- Job: upper half of a disc filter's housing. Takes sample from a syringe and spreads it over a membrane.
- Datum: filter axis, z = 0 under the membrane.
- Syringe, above: female Luer lock, ISO 80369-7. Mouth 4.27 to 4.315 mm, 6% taper; two-start thread, 5 mm lead, crest 7.73 to 7.83 mm, root up to 6.73 mm.
- Membrane: radius 15 mm, z = 0 to 0.16, working to radius 13.5. A bead below it (radius 14.7, section radius 0.3, 0.12 high) must squeeze it by half.
- Lower half, PP: bore radius 15.05, 1° draft. Its top slopes from z = 1.41 to 1.0 at radius 16.2, then a stop rim at z = 1.5. Permanent, tight joint.
- PP ring, injected later: covers radius 14.25 to 16.7, top z = 2.8, lip 0.5.
- Loads: 6 bar working, 15 bar burst; 120 N mm locking; plunger pulled back.
- Solvents: methanol, ethanol, acetonitrile.
- 2,000,000 a year.

The lower half and ring are PP, so medical PP lets this piece weld to one and fuse with the other. It is injection moulded: a pin forms the Luer bore and two slides the thread. Each thread start ends 20° short of the slides' seam, and the flanks are eased there so that the slides draw free.

The plug's radius is 15.25 mm, 0.2 mm over the bore, for an ultrasonic shear weld. A lead-in starts it at 14.95 mm. The flange lands on the stop at z = 1.5 and fixes the squeeze: a groove of 0.38 mm radius round the 0.3 mm bead leaves 0.08 mm for the film.

The disc is 2.2 mm thick near its edge and 2.9 mm at the neck, to resist bulging. Eleven broken rings of ribs stand 0.15 mm above the membrane; they spread the flow and catch the film when the plunger is pulled back. Two crossed bars break the jet.

CAD program (build123d, mm):

```python
"""Inlet half."""

from math import radians, tan
from build123d import *

DRAFT = tan(radians(1))
SINK = 0.1  # how far a feature reaches past the face that it meets
OPENING_R = 14.25
RING_TOP = 2.8  # the membrane lies low in the ring, which leaves height for the weld and the inlet's wall
FLANGE_R, LIP, SEAT_ROUND = 16.7, 0.5, 0.25  # the ring's seat on the halves
MEMBRANE_R, MEMBRANE_T = 15, 0.16  # a pliable, porous film on a nonwoven web
CHAMBER_R, CHAMBER_SLOPE = 13.5, 0.1  # 5.7 cm2 of working area
BEAD_R, BEAD_ROUND, BEAD_H = 14.7, 0.3, 0.12  # pinch bead, close to the weld, where the rims part least
SQUEEZE = 0.08  # between bead and groove with the stop shut; 6 bar takes back 0.04 of it, 0.07 at 50 C
WELD_R = MEMBRANE_R + 0.05  # the wall's bore, which also centres the membrane
WELD_STOCK = 0.2
LEAD_W, LEAD_H = 0.3, 0.25  # lead-in on the plug
STOP_Z = 1.5
RIBS, FIRST_RIB_R, RIB_PITCH = 12, 1.7, 1.0
RIB_W, RIB_H, RIB_DRAFT = 0.6, 0.3, 15
CHANNELS, CHANNEL_W = 6, 0.7  # radial
LUG_GAP = 0.15  # the inlet's ribs stand clear of the membrane
CEILING = MEMBRANE_T + LUG_GAP + RIB_H
BAR_W, BAR_H, BAR_DRAFT = 0.6, 0.8, 3  # cross in the port
LUER_TAPER = 0.06
MOUTH_D, MOUTH_ROUND = 4.29, 0.4
HUB_D, HUB_ROUND, NECK_H = 6.7, 0.3, 8.2
NECK_TOP = RING_TOP + NECK_H
THREAD_D, THREAD_LEAD, THREAD_STARTS = 7.8, 5, 2
THREAD_CREST, THREAD_ROUND, THREAD_FLANK = 0.6, 0.25, 28
THREAD_RUN_IN, THREAD_END = 0.7, 20  # chamfer at the mouth; each start sinks into the hub so many degrees short of the seam
THREAD_RELIEF = 0.03  # off each flank at the seam, and up to 0.2 beside it
CONE_H, NECK_FILLET = 0.7, 0.7
SEAM_H = 0.04  # witness line where the thread's slides meet


def rim(z):
    """The point at height z on the outer edge of the halves, which has draft both ways from the membrane."""
    return FLANGE_R - abs(z) * DRAFT, z


def seat(face_z, opening_r):
    """Outline of a half under a lip of the outer ring, from its edge to the ring's opening at face_z."""
    way = 1 if face_z > 0 else -1
    flange_z = face_z - way * LIP
    return [rim(flange_z - way * (FLANGE_R - opening_r) * DRAFT), (opening_r + LIP * DRAFT, flange_z), (opening_r, face_z)]


TOP_SEAT = seat(RING_TOP, OPENING_R)
NECK_FOOT = (HUB_D / 2, RING_TOP + CONE_H)


def round_off(section, radius, *corners):
    """Fillets those corners of a section."""
    fillet([section.vertices().sort_by_distance(corner)[0] for corner in corners], radius)


def ribs(floor, first=0):
    """Concentric ribs that stand on z = floor and face the membrane, broken by radial channels"""
    way = 1 if floor < 0 else -1
    middle = floor + way * RIB_H / 2
    with BuildPart() as field:
        with BuildSketch(Plane.XZ):
            with Locations([(FIRST_RIB_R + k * RIB_PITCH, middle) for k in range(first, RIBS)]):
                Trapezoid(RIB_W, RIB_H, 90 - RIB_DRAFT, rotation=90 - 90 * way)
        revolve(axis=Axis.Z)
        for k in range(CHANNELS):
            with BuildSketch(Plane.YZ.rotated((0, 0, k * 360 / CHANNELS))):
                with Locations((0, middle)):
                    Trapezoid(CHANNEL_W, RIB_H, 90 - RIB_DRAFT, rotation=90 + 90 * way)
            extrude(amount=CHAMBER_R, mode=Mode.SUBTRACT)
    return field.part


def luer_thread():
    """One start of the right-hand thread, from the cone up to its run-in at the mouth."""
    crest_r, pitch, flank = THREAD_D / 2, THREAD_LEAD / THREAD_STARTS, tan(radians(THREAD_FLANK))
    depth = crest_r - HUB_D / 2 + SINK
    crest = THREAD_CREST / 2
    root = crest + depth * flank
    groove = pitch / 2 - crest + THREAD_RELIEF + SINK * flank
    start = NECK_TOP - 2 * THREAD_LEAD
    with BuildPart() as thread:
        with BuildLine() as path:
            Helix(THREAD_LEAD, NECK_TOP - start - THREAD_LEAD * THREAD_END / 360, crest_r, center=(0, 0, start))
        with BuildSketch(Plane.XZ) as ridge:
            with Locations((crest_r, start)):
                Polygon((0, -crest), (0, crest), (-depth, root), (-depth, -root), align=None)
            fillet(ridge.vertices().group_by(Axis.X)[-1], THREAD_ROUND)
        sweep(path=path.line, is_frenet=True)
        # Chamfer and ramp of the run-in
        with BuildSketch(Plane.XZ):
            Polygon((0, RING_TOP), (THREAD_D, RING_TOP), (crest_r + SINK, NECK_TOP - THREAD_RUN_IN),
                    (HUB_D / 2 - 2 * SINK, NECK_TOP - SINK), (0, NECK_TOP - SINK), align=None)
        revolve(axis=Axis.Z, mode=Mode.INTERSECT)
        with Locations(Rot(Z=-THREAD_END) * Pos(HUB_D / 2 - SINK / 2, 0, NECK_TOP)):
            Box(THREAD_D, THREAD_D, THREAD_LEAD, align=(Align.MIN, Align.CENTER, Align.CENTER), mode=Mode.SUBTRACT)
        # At the seam the flanks run straight until they meet the helix again, so that the slides draw free
        with BuildSketch(Plane.XZ):
            with Locations([(crest_r + SINK, NECK_TOP - (k + 0.5) * pitch) for k in range(3)]):
                Polygon((0, -groove), (0, groove), (-groove / flank, 0), align=None)
            mirror(about=Plane.YZ)
        extrude(amount=crest_r, both=True, mode=Mode.SUBTRACT)
    return thread.part


port_r = (MOUTH_D - LUER_TAPER * (NECK_TOP - CEILING)) / 2
plug_r, lead_z = WELD_R + WELD_STOCK, MEMBRANE_T + LEAD_H
mouth, hub = (MOUTH_D / 2, NECK_TOP), (HUB_D / 2, NECK_TOP)
with BuildPart() as half:
    # Plug, flange, cone and neck
    with BuildSketch(Plane.XZ) as section:
        Polygon((port_r, CEILING), (CHAMBER_R - CHAMBER_SLOPE, CEILING), (CHAMBER_R, MEMBRANE_T),
                (plug_r - LEAD_W, MEMBRANE_T), (plug_r + lead_z * DRAFT, lead_z), (plug_r + STOP_Z * DRAFT, STOP_Z),
                rim(STOP_Z), *TOP_SEAT, NECK_FOOT, hub, mouth, align=None)
        round_off(section, MOUTH_ROUND, mouth)
        round_off(section, HUB_ROUND, hub)
        round_off(section, NECK_FILLET, NECK_FOOT)
        round_off(section, SEAT_ROUND, *TOP_SEAT[:2], (CHAMBER_R, CEILING))
        # Groove for the pinch bead
        with Locations((BEAD_R, BEAD_H - BEAD_ROUND)):
            Circle(BEAD_ROUND + MEMBRANE_T - SQUEEZE, mode=Mode.SUBTRACT)
    revolve(axis=Axis.Z)
    add(ribs(CEILING, first=1))
    # Cross in the port, which breaks the jet
    for angle in (45, 135):
        with BuildSketch(Plane.XZ.rotated((0, 0, angle))):
            with Locations((0, CEILING)):
                Trapezoid(BAR_W, BAR_H, 90 - BAR_DRAFT, align=(Align.CENTER, Align.MIN))
        extrude(amount=port_r + SINK, both=True)
    # Seam across the cone
    for side in (1, -1):
        high, low = Vector(side * HUB_D / 2, 0, NECK_FOOT[1]), Vector(side * OPENING_R, 0, RING_TOP)
        with BuildSketch(Plane(high - (0, 0, SINK), x_dir=(0, 1, 0), z_dir=low - high).offset(-SINK)):
            RegularPolygon(SINK + SEAM_H, 4)
        extrude(amount=(low - high).length)
    with PolarLocations(0, THREAD_STARTS):
        add(luer_thread())

result = half.part
```
